One frame is to carry a bait boat's door latch, its servo and an electronics tray, so that they stay in line. 200 a year, inside a damp hull.

Datum: foot of dowel A on the floor; x starboard, y forward, z up, in mm.

- Floor: flat for x = -76 to 32, y = -5 to 73. It drops away at the sides; aft it steps up to z = 23.
- Dowels: 3 mm, 7.5 proud, at (0, 0) and (-43, 63).
- Latch pin: along y at x = 0, z = 46.5. Its 10 mm guide needs holding between y = -27.5 and -8.5. Its 5 mm tail passes a stop at y = 15.5, which also takes an 8 mm spring.
- Servo: case 40.4 x 20, centre (16.6, 59), ears at z = 30.3, 26.7 deep below them. The lead leaves the port end at z = 9.
- Tray: four M3 screws, x = -77 and -43, y = 1 and 63, z = 18.5.

Loads: 62 N along the pin; 19 N down on it at y = -47.

Everything hangs on the line between guide, stop and servo, so I make one piece of it, printed in ASA on its flat underside. Two 3.1 mm holes locate it on the dowels, and the 3 mm base is glued down.

The guide has to be held aft of where the floor steps up. So its post stands on the flat and leans out over the step at 45 degrees, which prints without supports. The post is 18 mm thick at the guide, with a 10.2 mm bore for glue.

The stop is a 6 mm post with a 5.3 mm hole, which passes the pin's tail and stops its shoulder. A 4 mm web joins both posts against the servo's pull.

The servo sits between two pillars. The port one is bridged, with a way 12 mm wide under it, so the servo slides in from astern with its lead attached. Four round pillars carry the tray. All the M3 screws go into heat-set inserts. The base has two windows.

CAD program (CadQuery, mm):

```python
"""Latch frame. Carries the latch's guide and stop, the servo, and the tray of the autopilot; its underside lies on z = 0, and its first post leans out over the step in the floor. x and y are the boat's: dowel A stands at (22, 391)."""

import math
import cadquery as cq

WALL = 2.5
BOND = 0.1
ROOF_Z = 113
FLOOR_Z = ROOF_Z + WALL  # height in the boat of the floor that the frame stands on
LATCH_X = 22
LATCH_Z = 162
LATCH_Y = 339
PIN_TAIL_D = 5
PIN_SLOT = (77, 86.1)
PIN_SLOT_W = 2.4
GUIDE_AT = 9.5
GUIDE_D = 10
REAR_POST_AT = 67.5
REAR_POST_T = 6
GUIDE_HEAD_L = 15
ROD_D = 2
ROD_L = 20
HORN_R = 8
SERVO_SWING = 72
SERVO_L = 40.4
SERVO_W = 20
SERVO_DOWN = 26.7
SERVO_AXIS = 10.1
SERVO_HOLES = [(SERVO_L / 2 - SERVO_AXIS + x, y) for x in (-24.75, 24.75) for y in (-5, 5)]
SERVO_PLAY = 0.3
LEAD_WAY, LEAD_LEG = (12, 8.5), 6  # a way right through under the port pillar, so that the servo slides in from astern with its lead
ROD_Y = LATCH_Y + PIN_SLOT[1] + (PIN_SLOT_W - ROD_D) / 2
FRAME, FRAME_WINDOWS, BASE_T, BOSS_D = (4, 424.5, 130, 75, 4), [(-34, 423, 28, 44, 4), (49, 413, 26, 38, 4)], 3, 9  # x, y, width, length, radius
SERVO_AT = cq.Vector(
    LATCH_X + HORN_R * math.cos(math.radians(SERVO_SWING / 2)),
    ROD_Y + ROD_L + HORN_R * math.sin(math.radians(SERVO_SWING / 2)),
    FLOOR_Z + BASE_T + 0.6 + SERVO_DOWN,
)
PILLAR_W, GUIDE_POST_T, GUIDE_POST_FOOT = 16, 18, (8, 15)
DOWELS = [(LATCH_X, 391), (-21, 454)]
DOWEL_L = 10
DOWEL_HOLE = 3.1
INSERT_D, INSERT_L = 4, 6  # M3 heat-set insert
TRAY_Z = 134
PILOT_AT = (-38, 423)
PILOT_HOLES = (34, 62)


def oblong(x, y, width, length, r):
    """A plate as thick as the base, with round corners."""
    return cq.Workplane("XY", origin=(x, y, 0)).rect(width, length).extrude(BASE_T).edges("|Z").fillet(r)


SERVO_SCREWS = [(SERVO_AT.x + x, SERVO_AT.y + y) for x, y in SERVO_HOLES]

axis, ears, boss_h = LATCH_Z - FLOOR_Z, SERVO_AT.z - FLOOR_Z, TRAY_Z - FLOOR_Z
edge, nose, rear = FRAME[1] - FRAME[3] / 2, LATCH_Y + GUIDE_AT + GUIDE_HEAD_L, LATCH_Y + REAR_POST_AT
face, web, (foot, knee) = nose + GUIDE_POST_T, axis - 10, GUIDE_POST_FOOT
near, far, (way, high) = SERVO_AT.x - SERVO_AXIS - SERVO_PLAY, SERVO_AT.x - SERVO_AXIS + SERVO_L + SERVO_PLAY, LEAD_WAY

frame = oblong(*FRAME)
for window in FRAME_WINDOWS:
    frame = frame.cut(oblong(*window))

bosses = cq.Workplane("XY", origin=(*PILOT_AT, 0)).rarray(*PILOT_HOLES, 2, 2).circle(BOSS_D / 2).extrude(boss_h)
inserts = cq.Workplane("XY", origin=(*PILOT_AT, boss_h)).rarray(*PILOT_HOLES, 2, 2).circle(INSERT_D / 2).extrude(-(INSERT_L + 2))
frame = frame.union(bosses).cut(inserts)

guide_post = (
    cq.Workplane("YZ", origin=(LATCH_X, 0, 0))
    .polyline([(edge, 0), (edge + foot, 0), (edge + foot, web), (face, web), (face, axis), (nose, axis), (nose, knee + edge - nose), (edge, knee)])
    .close()
    .extrude(PILLAR_W / 2, both=True)
)
rear_post = cq.Workplane("XY", origin=(LATCH_X, rear, 0)).box(PILLAR_W, REAR_POST_T, axis, centered=(True, False, False))
rib = cq.Workplane("XY", origin=(LATCH_X, edge, 0)).box(4, rear - edge, web, centered=(True, False, False))  # web between the posts
frame = frame.union(guide_post).union(rear_post).union(rib)

for y, thick, bore in ((nose, GUIDE_POST_T, GUIDE_D + 2 * BOND), (rear, REAR_POST_T, PIN_TAIL_D + 0.3)):
    head = cq.Workplane("XZ", origin=(LATCH_X, y, axis))
    frame = frame.union(head.circle(PILLAR_W / 2).extrude(-thick)).cut(head.circle(bore / 2).extrude(-thick))

# the servo's pillars; the near one bridges the way for its lead
near_pillar = (
    cq.Workplane("XZ", origin=(0, SERVO_AT.y, 0))
    .polyline([(near - way - LEAD_LEG, 0), (near - way, 0), (near - way, BASE_T + high), (near, BASE_T + high + way), (near, ears), (near - way - LEAD_LEG, ears)])
    .close()
    .extrude(SERVO_W / 2, both=True)
)
far_pillar = cq.Workplane("XY", origin=(far, SERVO_AT.y, 0)).box(BOSS_D, SERVO_W, ears, centered=(False, True, False))
screws = cq.Workplane("XY", origin=(0, 0, ears)).pushPoints(SERVO_SCREWS).circle(INSERT_D / 2).extrude(-(INSERT_L + 1))
frame = frame.union(near_pillar).union(far_pillar).cut(screws)

dowels = cq.Workplane("XY").pushPoints(DOWELS).circle(DOWEL_HOLE / 2).extrude(DOWEL_L - WALL)
result = frame.cut(dowels)
```
